A loaf of dough, 5 kg and 365 × 175 × 65 mm, is pressed onto this board and shaved by a blade that swings on a 350 mm radius. The board slopes 33° and steps sideways under the blade. It must hold the loaf without clamps, and lift off by hand for washing.

Datum: midway between two pegs, x away from the blade's pivot, y uphill.
- Pegs: screw heads 8.5 mm in diameter and 5 high, at (0, ±90), on a sheet-metal tray that supports the board.
- The loaf roughly follows the blade's curve. Its inner edge is at x = −130 at mid-length, and its lower end at y = −220.
- The tray has two upstands at y = +222.
- At any y, keep it under 230 mm across.

The cut adds 15 N downhill. The last layer passes 11 mm above the face. We make 400 a year.

The loaf pulls downhill with 5 × 9.81 × sin 33° + 15 = 42 N. Over its underside that is 0.7 kPa, which damp, bare wood should hold by cling alone; a trial with real dough must confirm it. So the board is plywood, sanded and left bare, with no lip or spikes in the blade's way.

The outline is a crescent with both edges at 350 mm radius, 205 mm across at any y and 440 long. It roughly follows the blade's path and is 30 mm wider than the loaf. The upper end clears the upstands by 2 mm.

Two blind sockets underneath, 9 mm across and 6 deep, drop over the pegs with 0.5 mm of play. They set the thickness: 9 mm leaves 3 mm of wood above them and an unbroken face. A router cuts outline and sockets with the face down. The upper outer corner is rounded to 30 mm.

CAD program (CadQuery, mm):

```python
"""Dough board. Bare wood, on which the pressed-down loaf clings: its weight and the cut ask 42 N, or 0.7 kPa of its underside.
The origin lies in the plane of the board's face, 135 mm from the midpoint of the pegs toward the blade's pivot and 4 mm outside the inner edge."""

import math

import cadquery as cq

BOARD_R, BOARD_W, BOARD_L, BOARD_T, BOARD_X, BOARD_CORNER = 350, 205, 440, 9, 4, 30
PEGS, PEG_SOCKET, PEG_DEPTH = [(135, -90), (135, 90)], 9, 6


def crescent():
    """Both arcs have about the radius of the blade's path, one board's width apart."""
    y = BOARD_L / 2
    inner = BOARD_X - BOARD_R + math.sqrt(BOARD_R**2 - y**2)
    outer = inner + BOARD_W
    return (
        cq.Workplane("XY")
        .moveTo(inner, -y)
        .lineTo(outer, -y)
        .threePointArc((BOARD_X + BOARD_W, 0), (outer, y))
        .lineTo(inner, y)
        .threePointArc((BOARD_X, 0), (inner, -y))
        .close()
    )


board = crescent().extrude(-BOARD_T)
board = board.edges("|Z").edges(">X").edges(">Y").fillet(BOARD_CORNER)
board = board.edges("|Z").edges("<X").fillet(1.5)

sockets = (
    cq.Workplane("XY", origin=(0, 0, -BOARD_T))
    .pushPoints(PEGS)
    .circle(PEG_SOCKET / 2)
    .extrude(PEG_DEPTH)
)

result = board.cut(sockets)
```
